This is the floor of a care robot's chassis. Datum: the floor, midway between the drive wheels; x right, y forward, z up, in mm.

- Four swivel casters, top face z 66, at (±85, ±160), M4 holes on a 38 square; trail 17, up to 150 N each.
- Four parallel wheel-guide rods on z 38 at (±122, ±42), spigots 6.96 across, 2.5 long.
- On z 69: six M5 posts at (±112, ±128) and (±52, 136), four M4 cover bosses at (±125, ±172). Posts and rods tie it to an upper plate.
- A battery, 150 x 80, passes from below at (0, -57).
- M3 threads: battery cover (±91, -57±20), hatch (±82, -57±38), wheel wells (±130, ±78), skirt (±108, ±80), wheel driver (±68, -162±36), lidar hood (±25, 139). M3 holes: lidar (±21.5, 178±21.5).
- Air enters under a 100 x 36 filter at (0, 80); a 22 x 8 socket snaps in at (0, 130).
- Tyres start at x ±145; the outer cover leaves a radius of 230.

Indoors, wet floors. 120 a year.

The neighbours stand at two levels: rods at 38 mm, posts and casters near 69 mm. One 3 mm steel sheet, laser cut and stepped up at y ±111, gives both without welding. It is 282 mm wide and 434 mm long.

Two casters with their wheels swung outward press 300 N at 135 mm from the rods' holes, where 116 mm of sheet is left beside the battery: 40.5 N m on 116 x 3² / 6 = 174 mm³, or 233 MPa. That is all this steel can bear alone, so the plate relies on the upper plate, which the posts and rods tie to it. The 3 mm hold M3 threads, so most small screws need no nuts. The casters get clinch nuts in 5.4 mm holes.

The rods' 7 mm holes are reamed after bending, so the bends can't shift them. The battery opening is 152 x 82 mm, 1 mm clear all round. Nine slots of 26 x 5 mm let the air in under the filter. Zinc plating protects the sheet from wet floors.

The part in FreeCAD (millimetres):

```python
"""Base plate. Its origin lies 35 above the floor, on the underside of the lower level, midway between the drive wheels."""

import FreeCAD as App
import Part
from FreeCAD import Vector


def pair(x, y):
    return [(x, y), (-x, y)]


def four(x, y, about=(0, 0)):
    return [(about[0] + u * x, about[1] + v * y) for v in (-1, 1) for u in (1, -1)]


CLEAR = {3: 3.4, 4: 4.5, 5: 5.5, 6: 6.6}  # clearance holes
FIT = 0.3
SKIRT_SCREWS = four(108, 80)
CASTERS = four(85, 160)
CASTER_H = 66
CASTER_HOLES = [p for c in CASTERS for p in four(19, 19, c)]
BASE_Z, BASE_T, BASE_X, BASE_R, BASE_REAR, RISER_Y = 35, 3, 141, 222, -212, 111
POSTS = four(112, 128) + pair(52, 136)
DOME_BOSSES = four(125, 172)
BOSS_HOLE = 5
GUIDE_X = 122
GUIDE_Y = 42
SPIGOT_D = 7
GUIDES = four(GUIDE_X, GUIDE_Y)
WELL_SCREWS = four(130, 78)
BATTERY = (150, 80, 120)
BATTERY_Y = -57
HATCH_HOLES = four(82, 38)
CLINCH_HOLE = 5.4
COVER_HOLES, DRIVER_AT, DRIVER_HOLES = four(91, 20), (0, -162), four(68, 36)
LIDAR_Y, HOOD_SCREWS = 178, pair(25, 139)
SKIRT_SOCKET_Y = 130
SKIRT_SOCKET = (22, 8)
LIDAR_HOLES = four(21.5, 21.5, (0, LIDAR_Y))
VENT_Y, VENT_COUNT, VENT_PITCH = 80, 9, 10


def moved(points, *centres):
    return [(c[0] + x, c[1] + y) for c in centres for x, y in points]


def holes(points, d):
    """Cutters for holes through the whole plate."""
    return [Part.makeCylinder(d / 2, 100, Vector(x, y, -50)) for x, y in points]


def rounded_block(width, length, radius, y):
    """An upright block with rounded corners, centred on (0, y)."""
    block = Part.makeBox(width, length, 100, Vector(-width / 2, y - length / 2, -50))
    return block.makeFillet(radius, [e for e in block.Edges if e.BoundBox.ZLength > 99])


def slot(x, y, length, width):
    """An upright slot cutter, long along y."""
    r, h = width / 2, (length - width) / 2
    a, b = Vector(x + r, y - h, -50), Vector(x + r, y + h, -50)
    c, d = Vector(x - r, y + h, -50), Vector(x - r, y - h, -50)
    wire = Part.Wire([
        Part.LineSegment(a, b).toShape(),
        Part.Arc(b, Vector(x, y + h + r, -50), c).toShape(),
        Part.LineSegment(c, d).toShape(),
        Part.Arc(d, Vector(x, y - h - r, -50), a).toShape(),
    ])
    return Part.Face(wire).extrude(Vector(0, 0, 100))


def bend(shape, radius, corners):
    """Round the long edges that run along x through the given (y, z) corners."""
    edges = [e for e in shape.Edges
             if any(e.CenterOfMass.distanceToPoint(Vector(0, y, z)) < 0.01 for y, z in corners)]
    return shape.makeFillet(radius, edges)


def folded():
    """The bent sheet, with an inside radius of one thickness, running past the plan all round."""
    t, level, inner = BASE_T, CASTER_H - BASE_Z, RISER_Y - BASE_T
    rear, front = BASE_REAR - 1, BASE_R + 1
    section = [(rear, level), (-RISER_Y, level), (-RISER_Y, 0), (RISER_Y, 0), (RISER_Y, level), (front, level),
               (front, level + t), (inner, level + t), (inner, t), (-inner, t), (-inner, level + t), (rear, level + t)]
    points = [Vector(-BASE_X - 1, y, z) for y, z in section]
    sheet = Part.Face(Part.makePolygon(points + points[:1])).extrude(Vector(2 * BASE_X + 2, 0, 0))
    sheet = bend(sheet, t, pair(RISER_Y, level) + pair(inner, t))
    return bend(sheet, 2 * t, pair(RISER_Y, 0) + pair(inner, level + t))


BASE_PLAIN = [(CLEAR[5], POSTS), (BOSS_HOLE, DOME_BOSSES), (CLEAR[3], LIDAR_HOLES)]
BASE_TAPPED = WELL_SCREWS + moved(COVER_HOLES + HATCH_HOLES, (0, BATTERY_Y)) + SKIRT_SCREWS + HOOD_SCREWS + moved(DRIVER_HOLES, DRIVER_AT)


def base_plan():
    """The outline of the base plate from above, as an upright block."""
    plan = Part.makeCylinder(BASE_R, 100, Vector(0, 0, -50))
    plan = plan.common(Part.makeBox(2 * BASE_X, 3 * BASE_R, 100, Vector(-BASE_X, BASE_REAR, -50)))
    corners = [e for e in plan.Edges
               if abs(e.CenterOfMass.x) > BASE_X - 1 and e.BoundBox.ZLength > 99]
    return plan.makeFillet(8, corners)


plate = folded().common(base_plan())

cutters = [rounded_block(BATTERY[0] + 2, BATTERY[1] + 2, 6, BATTERY_Y)]
for i in range(VENT_COUNT):
    cutters.append(slot((i - (VENT_COUNT - 1) / 2) * VENT_PITCH, VENT_Y, 26, 5))
cutters.append(rounded_block(SKIRT_SOCKET[0] + FIT, SKIRT_SOCKET[1] + FIT, 0.4, SKIRT_SOCKET_Y))
for d, points in BASE_PLAIN:
    cutters += holes(points, d)
cutters += holes(BASE_TAPPED, 3)
cutters += holes(CASTER_HOLES, CLINCH_HOLE)
cutters += holes(GUIDES, SPIGOT_D)

result = plate.cut(cutters).removeSplitter()
Part.show(result)
```
